- Job: seals the joint between the wall of an electronics box and the flat plate that closes its end. The box rides outdoors on a robot, in rain and mud.
- Wall: a rectangular tube, 100 × 130 mm outside with 6 mm corner radii, 3 mm thick, with a solid post in each corner.
- Four M4 screws, one in each post, at 44 and 59 mm from the centre lines, draw the plate and the wall together.
- At one end a circuit board, 88 × 104 mm, already stands centred on the plate when the seal goes on, so the seal must pass over it.
- The box is opened for service, and the seal should survive that.
- Yearly need: 80.

EPDM stands weather and stays springy, so the joint can be opened and closed again. The gasket is cut from 1.5 mm sheet. The screws squeeze it to about 1.25 mm, a sixth of its thickness.

The outline follows the wall, 100 × 130 mm. A band only as wide as the 3 mm wall would be limp and could slip off the edge, so I make it 5 mm wide, with the extra 2 mm inside. In the middle the opening is 90 mm wide and 106 mm long, and passes over the 88 × 104 mm board with 1 mm a side.

At the corners the rubber fills the area over the posts, with 4.5 mm holes for the M4 screws. The screws thus locate the gasket, and rubber surrounds each of them. Both ends of the box take the same piece.

The model, in CadQuery:

```python
"""Case gasket."""

import cadquery as cq

GASKET_T = 1.5
CASE = (100, 130, 100)
CASE_PORTS = [(x, y) for x in (-44, 44) for y in (-59, 59)]
CLEAR = {3: 3.4, 4: 4.5, 5: 5.5, 6: 6.6, 8: 9, 10: 11, 12: 13.5}  # ISO 273

opening = (
    cq.Workplane("XY")
    .rect(2 * 38, 2 * 60)
    .extrude(GASKET_T)
    .union(cq.Workplane("XY").rect(2 * 45, 2 * 53).extrude(GASKET_T))
    .edges("|Z and (>X or <X or >Y or <Y)")
    .fillet(2)
)
# the inward corners, which leave room for the ports
opening = (
    opening.edges("|Z")
    .edges(cq.selectors.BoxSelector((-39, -54, -1), (39, 54, GASKET_T + 1)))
    .fillet(4)
)

gasket = (
    cq.Workplane("XY")
    .rect(*CASE[:2])
    .extrude(GASKET_T)
    .edges("|Z")
    .fillet(6)
    .cut(opening)
    .cut(cq.Workplane("XY").pushPoints(CASE_PORTS).circle(CLEAR[4] / 2).extrude(GASKET_T))
)

result = gasket
```
